- 150 a year, for the horizontal cross axis of a positioning stage.
- It stands on a slide and trips two slotted light barriers that pass overhead, sideways, at 20 mm/s.
- Datum: the slide's flat top, midway between two M3 threads that lie 8 mm apart along the motion.
- The barriers' slots open downward. They are 6 mm wide, with the middle plane 9 mm behind the datum; the mouth is 12 mm above the slide and the closed end 20.5 mm.
- The barriers must switch 8 mm to either side of the datum.
- The barriers' bodies pass 12 mm above the slide, and what lies under them must stay lower.
- Only a careless hand loads it.

The slots hang above a flat seat, so the flag has to stand up. An angle bent once from 2 mm stainless 304 gives foot and blade in one piece, laser cut and with no coating to wear off.

The blade is 19 mm high. It enters the slot by 7 mm and stops 1.5 mm short of the closed end, with 2 mm free on either side. Its width of 16 mm sets both switching points.

The foot runs forward, 15 mm from the blade's rear face. Its holes lie 10 mm from that face, which keeps the M3 heads about 3 mm clear of the bend's 2 mm inner radius. Foot and button head are under 4 mm high, so the barriers pass some 8 mm above them.

The model, in CadQuery:

```python
"""X flag, the way up it stands: x runs along the motion, z = 0 is the slide's top, and y = 0 is the blade's rear face, 10 mm behind the brief's datum."""

import cadquery as cq

CLEAR = {3: 3.4, 4: 4.5, 5: 5.5, 6: 6.6, 8: 9.0}

FLAG_W, FLAG_T, FLAG_HOLES, FLAG_R = 16, 2, 8, 2
X_FLAG_FOOT = 15
X_FLAG_H = 19
X_FLAG_SCREWS = 10

t = FLAG_T
bend = FLAG_R + t
flag = (
    cq.Workplane("YZ")
    .moveTo(-X_FLAG_FOOT, 0)
    .lineTo(-bend, 0)
    .tangentArcPoint((0, bend), relative=False)
    .lineTo(0, X_FLAG_H)
    .lineTo(-t, X_FLAG_H)
    .lineTo(-t, bend)
    .tangentArcPoint((-bend, t), relative=False)
    .lineTo(-X_FLAG_FOOT, t)
    .close()
    .extrude(FLAG_W / 2, both=True)
    .copyWorkplane(cq.Workplane("XY", origin=(0, -X_FLAG_SCREWS, t)))
    .rarray(FLAG_HOLES, 1, 2, 1)
    .hole(CLEAR[3])
)

result = flag
```
